The lowest rib of a rudder passes the servo's torque from the hinge tube into the skins. Distances are aft from the hinge axis.

- The tube is 40 mm in diameter with a 5 mm wall, in 6061-T6, and the rib is welded to it.
- The rudder's outside here is round about the axis, with a radius of about 50 mm, and runs straight from there to a thin trailing edge 861 mm aft. The skin is 1.2 mm thick and is bonded to the rib's edge.
- Torque: 650 N m rated, 950 peak, most of it through this rib.
- Mass behind the hinge should be low.
- Rain can get in.
- Six a year.

Torque about the tube bends this rib like a lever, hardest just behind the weld. There it is about 94 mm deep. In 8 mm plate the rated torque gives 650,000/(8 × 94²/6) = 55 MPa, and the peak about 80. The rib would stand that even soft from the weld, when it yields at about 110. Sheet of 2.5 mm would see 176, and 258 at the peak, past the 240 at which even T6 yields.

The same weld softens the tube, and there the joint would be too weak as welded. Just below the rib the tube carries the whole torque, at 76 MPa of shear rated and 111 at the peak; welded 6061 yields in shear at about 65. So once this rib is welded on, and before the hinge brackets are threaded on, tube and rib are brought back to T6 together: solution-treated at 530 °C, quenched in water, straightened, and aged for 8 hours at 175 °C. The tube then stands about 140. The weld is laid with 4643 filler, which hardens with them. The thinner ribs above are welded on afterwards; less than half of the torque gets that far, so the tube sees under 56 MPa there even at the peak.

The alloy is 6061-T6, which welds well, and the plate is laser-cut flat. Eight millimetres also give the skins an edge wide enough to be glued to without flanges.

The outline lies a skin and a glue line inside the rudder's shape. It stops at 92 % of the chord, where only 8 mm of height is left.

Three holes of 45, 37 and 28 mm take weight out behind the hinge. They shrink aft with the rib's depth. The tube's hole is 40.2 mm, a sliding fit for welding.

The part in FreeCAD (millimetres):

```python
"""Rudder rib 1. Once it is welded to its tube, both are heat-treated back to T6."""

import math
import FreeCAD as App
import Part
from FreeCAD import Vector

SKIN = 1.2
TRIM = 0.12  # the trimmed edge of a formed shell stands back so far from its seam
SPAN = 2280
HALF = (70, 42)
TRAIL = (870, 810)
MOVING_RIBS = (350, 1070, 1930, 2278)
BOX_FALL = 14
TORQUE_TUBE = 40
DRIVE_RIB = 8


def between(pair, part):
    return pair[0] + (pair[1] - pair[0]) * part


def flat(web, gauge):
    """A flat piece that stands in the plane of x and z, so that it serves on either side."""
    return web.translated(Vector(0, -gauge / 2, 0)).extrude(Vector(0, gauge, 0))


def along_tail(pair, span):
    return between(pair, span / SPAN)


def moving_form(span, depth):
    """A round nose about the hinge, and straight from there to the trailing edge."""
    radius, trail = along_tail(HALF, span) - BOX_FALL - 2, along_tail(TRAIL, span)
    turn = math.pi / 2 + math.atan2(radius, trail)

    def ray(angle):
        return Vector(math.cos(angle), 0, math.sin(angle))

    seam = Vector(0, 0, TRIM)
    nose = [seam + ray(turn * v) * (radius - depth) for v in (0, 0.5, 1)]
    tip = Vector(-trail, 0, SKIN + 0.05) + seam - ray(turn) * depth
    return (*nose, tip)


gauge = DRIVE_RIB
span = MOVING_RIBS[0] + gauge / 2
trail = along_tail(TRAIL, span)

front, middle, shoulder, tip = moving_form(span, SKIN + 0.1)
end = between((shoulder, tip), (-0.92 * trail - shoulder.x) / (tip.x - shoulder.x))
top = [front, middle, shoulder, end]
bottom = [Vector(p.x, 0, -p.z) for p in top]
web = Part.Face(Part.Wire([
    Part.Arc(*top[:3]).toShape(),
    Part.makeLine(top[2], top[3]),
    Part.makeLine(top[3], bottom[3]),
    Part.makeLine(bottom[3], bottom[2]),
    Part.Arc(*bottom[2::-1]).toShape(),
    Part.makeLine(bottom[0], top[0]),
]))

holes = [(0, 0, TORQUE_TUBE + 0.2)] + [(-part * trail, 0, round(1.1 * (1 - part) * (along_tail(HALF, span) - BOX_FALL))) for part in (0.2, 0.35, 0.5)]

result = flat(web, gauge).cut([
    Part.makeCylinder(diameter / 2, gauge + 2, Vector(x, -gauge / 2 - 1, z), Vector(0, 1, 0))
    for x, z, diameter in holes
])
Part.show(result)
```
